A robot's wheel arm swings about the axis of its own drive motor, so something must hold the motor and act as the pivot at once.

- The journal runs in a printed tube, bore 35.4 mm and 26 mm long, which starts 0.4 mm from the arm's inner face.
- Motor: 27.7 mm across and 37.8 mm long; front boss 10 mm across and 2 mm high; two M2.5 threads 16 mm apart.
- The arm has a 9.6 mm hole on the axis, through a 5 mm floor, and two 2.8 mm holes for the motor's screws, M2.5 x 12.
- The motor is fitted with its 7.3 mm pinion already pressed on.
- Motion: 25° of swing, unlubricated.
- Load: 29 N from a spring plus up to 19 N of wheel thrust.
- Ten a year.

Bearing, motor seat and centring all share one axis, which points to a turned part. Acetal slides dry on the printed tube. At 48 N over 35 x 26 mm the pressure is only 0.05 MPa.

The outside is 35 mm, which leaves 0.4 mm of play in the tube, and the length is 30 mm. A 28.2 mm bore takes the motor and leaves a wall of 3.4 mm.

The end wall is 4 mm thick. With the arm's 5 mm floor, that leaves 3 mm of each 12 mm screw in the motor, so the same two screws clamp arm, sleeve and motor together. A pocket 10.1 mm across centres the motor's boss, and a 2 mm high spigot centres the sleeve in the arm. The spigot's bore is 7.6 mm, just wide enough for the pinion to pass.

The part in FreeCAD (millimetres):

```python
"""Pivot sleeve."""

import FreeCAD as App
import Part
from FreeCAD import Vector

RUN = 0.04
MOTOR_BOSS = 10
MOTOR_SCREWS = [(0, 8), (0, -8)]
SLEEVE_D, SLEEVE_BORE, SLEEVE_L, SLEEVE_END = 35, 28.2, 30, 4
SLEEVE_SPIGOT = (9.6, 7.6, 2)  # outside, bore and height
SLEEVE_EDGE, BOSS_POCKET, MOTOR_CLEAR = 0.8, (MOTOR_BOSS + 0.1, 2.2), 2.8


def rounds(d, z0, z1, spots=((0, 0),)):
    """Upright bosses, or holes, from z0 to z1."""
    return [Part.makeCylinder(d / 2, z1 - z0, Vector(x, y, z0)) for x, y in spots]


r, (spigot, bore, high) = SLEEVE_D / 2, SLEEVE_SPIGOT
sleeve = Part.makeCylinder(r, SLEEVE_L, Vector(0, 0, -SLEEVE_L))
sleeve = sleeve.makeChamfer(SLEEVE_EDGE, [e for e in sleeve.Edges if e.BoundBox.ZMax < 0.01 - SLEEVE_L])
sleeve = sleeve.fuse(rounds(spigot - 2 * RUN, 0, high)).removeSplitter()
for holes in (
    rounds(SLEEVE_BORE, -SLEEVE_L, -SLEEVE_END),
    rounds(BOSS_POCKET[0], -SLEEVE_END, BOSS_POCKET[1] - SLEEVE_END),
    rounds(bore, -SLEEVE_END, high),
    rounds(MOTOR_CLEAR, -SLEEVE_END, 0, MOTOR_SCREWS),
):
    sleeve = sleeve.cut(holes)

result = sleeve.removeSplitter()
Part.show(result)
```
